A cover is wanted for the outside of each drive wheel of a transport robot, to hide hub and screw and to come off by hand when the wheel is serviced; 200 a year. Measured outward from the outer face of the hub's 6 mm web, the rim ends at 6 mm, the central screw's head at 10 mm and the robot's flat side is at 14 mm; the rim is 106 mm inside and 116 mm outside, and the web has six 12 mm holes on a 68 mm circle. The wheel turns at up to 150 rpm and can rise 10 mm in a body opening of 73 mm radius.

It has to hold without tools, so I use the holes that the web already has. Three arms reach through them and hook behind the web. Each is a curved strip 18.6 mm long that must bend 0.7 mm to pass. With its edges 1.7 mm from the neutral line, the strain is 3 × 1.7 × 0.7 / 18.6² = 1 %, which PA12 takes. The hooks have ramps on both sides, so a firm pull frees them.

A ring of 105.4 mm inside the rim centres the disc and stands on the web. The face is 2.5 mm thick. Its inside clears the screw head by 2.5 mm, and its outside stands 1 mm proud of the robot's flat side.

At 118 mm the disc hides the rim's edge and still leaves 14 mm to the opening for the wheel's rise. Powder printing makes arms, ring and face in one piece, and 200 a year do not pay for a mould.

The model, in FreeCAD:

```python
"""Wheel disc. A ring centres it in the rim, and three arms snap through the hub's web; their ramps let go at a pull.

The wheel's axis is the z axis. z runs outward from the robot's middle, and the outer face of the hub's web lies at z = 256."""

import FreeCAD as App
import Part
from FreeCAD import Vector

HALF_WIDTH = 270
TYRE_D = 136
DISC_D = 118
HUB_OUT = 256
HUB_WEB = 6
TYRE_IN, TYRE_W, TREAD, RIM = 232, 30, 10, 5
RIM_D = TYRE_D - 2 * TREAD
WEB_HOLE, WEB_PCD = 12, 68
DISC_OUT, DISC_WALL, BARB = HALF_WIDTH + 1, 2.5, 0.6


def revolved(*points):
    """A half-turned piece on the +x side from its half section, as (radius, z) points."""
    corners = [Vector(0, -r, z) for r, z in points]
    face = Part.Face(Part.makePolygon(corners + corners[:1]))
    return face.revolve(Vector(0, 0, 0), Vector(0, 0, 1), 180)


def ring(outer, bore, z0, z1):
    base = Vector(0, 0, z0)
    part = Part.makeCylinder(outer / 2, z1 - z0, base)
    if bore:
        part = part.cut(Part.makeCylinder(bore / 2, z1 - z0, base))
    return part


edge, under, hook, arm = TYRE_IN + TYRE_W + 1, DISC_OUT - DISC_WALL, HUB_OUT - HUB_WEB - 0.1, WEB_HOLE / 2 - 0.1
catch = revolved((arm - 1.6, under), (arm, under), (arm, hook), (arm + 0.1 + BARB, hook - 0.4), (arm + 0.1 + BARB, hook - 1), (arm - 0.6, hook - 3.5), (arm - 1.6, hook - 3.5))
catch = catch.common(Part.makeBox(WEB_HOLE, 6, 2 * DISC_OUT, Vector(0, -3, 0)))

disc = ring(DISC_D, 0, edge, DISC_OUT)
disc = disc.makeFillet(4, [e for e in disc.Edges if e.CenterOfMass.z > DISC_OUT - 0.01])
disc = disc.cut(ring(DISC_D - 2 * DISC_WALL, 0, edge, under))
centring = ring(RIM_D - 2 * RIM - 0.6, RIM_D - 2 * RIM - 5, HUB_OUT, under)
catch.translate(Vector(WEB_PCD / 2, 0, 0))
catches = [catch.rotated(Vector(0, 0, 0), Vector(0, 0, 1), angle) for angle in (0, 120, 240)]
disc = disc.multiFuse([centring] + catches).removeSplitter()

result = disc
Part.show(result)
```
